- Job: cover and protect the raw edge of a plywood deck where it runs beside a vehicle's wheel.
- The panel is 25 mm thick. The straight edge to cover is 596.6 mm long.
- At one end the deck turns a square outward corner. At the other it bends outward by 33.7°, which makes an inward corner.
- Strips on the adjoining edges meet this one at both corners. Their outer faces stand 12 mm out from the panel.
- Knocks from boots, tools and samples; dry use, indoors and in a yard.
- No end grain or plywood edge should show at the corners.
- Four a year, two of each hand.

A hardwood strip takes knocks that would splinter plywood, and it can be planed flush if the panel varies. I use beech, planed to 25 mm high and 11.85 mm thick. The missing 0.15 mm is the glue line, so the outer face lands 12 mm from the panel.

Both ends are mitred at half the corner's angle, which hides the end grain: 45° at the square corner and 16.8° at the bend. The two cuts slope the same way. At the square corner the inner face is the shorter one; at the inward corner it runs about 3.6 mm past the outer face. The outer face is 605 mm long.

The section is a plain rectangle, so the same strip turned over serves the opposite hand. It is glued along its whole length, with no screws to work loose, and painted.

The model, in FreeCAD:

```python
"""Wheel lipping."""

import FreeCAD as App
import Part
from FreeCAD import Vector
from math import atan2, degrees, radians, tan

DECK_T = 25
LIP_W = 11.85
DECK_END, DECK_NARROW, DECK_WIDE = 1455, 515, 735  # half sizes over the lipping
DECK_CORNER = 520
DECK_NOTCH = 850
NOTCH_ANGLE = degrees(atan2(DECK_WIDE - DECK_NARROW, DECK_NOTCH - DECK_CORNER))

length = DECK_END - DECK_NOTCH
start = NOTCH_ANGLE / 2
end = 45

z = -DECK_T / 2
points = [
    Vector(-LIP_W * tan(radians(start)), -LIP_W, z),
    Vector(length - LIP_W * tan(radians(end)), -LIP_W, z),
    Vector(length, 0, z),
    Vector(0, 0, z),
]
strip = Part.Face(Part.makePolygon(points + points[:1])).extrude(Vector(0, 0, DECK_T))

result = strip
Part.show(result)
```
